Under each motor of a six-rotor drone, a round speed controller for 15 A, 22.5 A at peak, must shed its heat into the propeller's wash. The part closes the mount's underside, a rim 60 mm outside and 48 mm inside, and anchors four M2.5 screws that come down through the mount at (±18.7, ±18.7) mm and reach 6 mm past its face. On the arm's side, toward -x, the mount's neck hangs down beside the part, cut back to a circle 58.8 mm across. The M2.5 screws carry the motor's 25 N of thrust. The 47 mm board lies on a 0.5 mm pad, held by M2 screws at (0, ±18.7). Its solder joints need 1.7 mm of depth below the board: 4.6 mm wide at (-17, ±7), (17.5, 0), (17.5, ±6) and (-15, -13.5), and 3 mm wide at (-15.5, ±2.5). A lamp 5.8 mm across shines down at (-20, 0). Rain reaches the part, and 150 are needed a year.

The part must conduct heat and hold threads, so I mill it from 6061-T6 and anodise it. It is 58 mm across and 7 mm high: a 2 mm base with 5 mm fins.

Eight slots, 4 mm wide, leave fins of 1.5 mm. Their walls add about 3,930 mm² to the disc's 2,640, some 2.5 times the flat area.

Two ribs are left 6 mm wide, on the lines y = ±18.7. They give the four M2.5 threads the full 7 mm of depth, so the 6 mm screw ends engage wholly. The board's two M2 threads lie on the same ribs.

The top face stays flat for the pad, except for pockets 1.2 mm deep under the solder joints. With the pad's 0.5 mm they give the 1.7 mm asked for. A 6.2 mm hole lets the lamp through.

The part in OpenSCAD (millimetres):

```openscad
// Heat sink.

$fn = 96;
eps = 0.01;

MOUNT_SCREW_R = 26.5;

// fins
SINK_D = 58;
SINK_BASE = 2;
FIN_H = 5;
FIN_T = 1.5;
FIN_GAP = 4;
FIN_SLOTS = 6;
RIB_W = 6;

LAMP_X = -20;
LAMP_HOLE = 6.2;
MOUNT_HOLES = [for (a = [45:90:315]) MOUNT_SCREW_R * [cos(a), sin(a)]];
ESC_HOLES = [for (s = [-1, 1]) [0, s * MOUNT_HOLES[0][1]]];

// plated holes
ESC_SUPPLY = [[-17, 7], [-17, -7]];
ESC_SIGNAL = [-15, -13.5];
PHASES = [for (y = [-6, 0, 6]) [17.5, y]];
ESC_LEADS = concat(ESC_SUPPLY, PHASES);
CAN_X = -15.5;
CAN_PITCH = 5;
CAN_HOLES = [for (s = [-1, 1]) [CAN_X, s * CAN_PITCH / 2]];

// room for the solder joints under the board, by diameter
JOINT_ROOM = 1.2;
JOINT_ROOMS = [
    [4.6, concat(ESC_LEADS, [ESC_SIGNAL])],
    [3, CAN_HOLES],
];

// Centre lines of the heat sink's slots: between the two screw ribs, and one outside each.
pitch = FIN_GAP + FIN_T;
inner = [for (i = [0:FIN_SLOTS - 1]) (i - (FIN_SLOTS - 1) / 2) * pitch];
fin_slots = concat(inner, [for (s = [-1, 1]) s * (inner[FIN_SLOTS - 1] + FIN_GAP + RIB_W)]);

module through_holes(d, places) {
    for (p = places)
        translate([p[0], p[1], -SINK_BASE - FIN_H - 1])
            cylinder(d = d, h = SINK_BASE + FIN_H + 2);
}

difference() {
    translate([0, 0, -SINK_BASE - FIN_H])
        cylinder(d = SINK_D, h = SINK_BASE + FIN_H, $fn = 192);

    for (y = fin_slots)
        translate([-SINK_D / 2 - 1, y - FIN_GAP / 2, -SINK_BASE - FIN_H - eps])
            cube([SINK_D + 2, FIN_GAP, FIN_H + eps]);

    through_holes(2.5, MOUNT_HOLES);
    through_holes(2, ESC_HOLES);
    through_holes(LAMP_HOLE, [[LAMP_X, 0]]);

    for (room = JOINT_ROOMS, p = room[1])
        translate([p[0], p[1], -JOINT_ROOM])
            cylinder(d = room[0], h = JOINT_ROOM + eps);
}
```
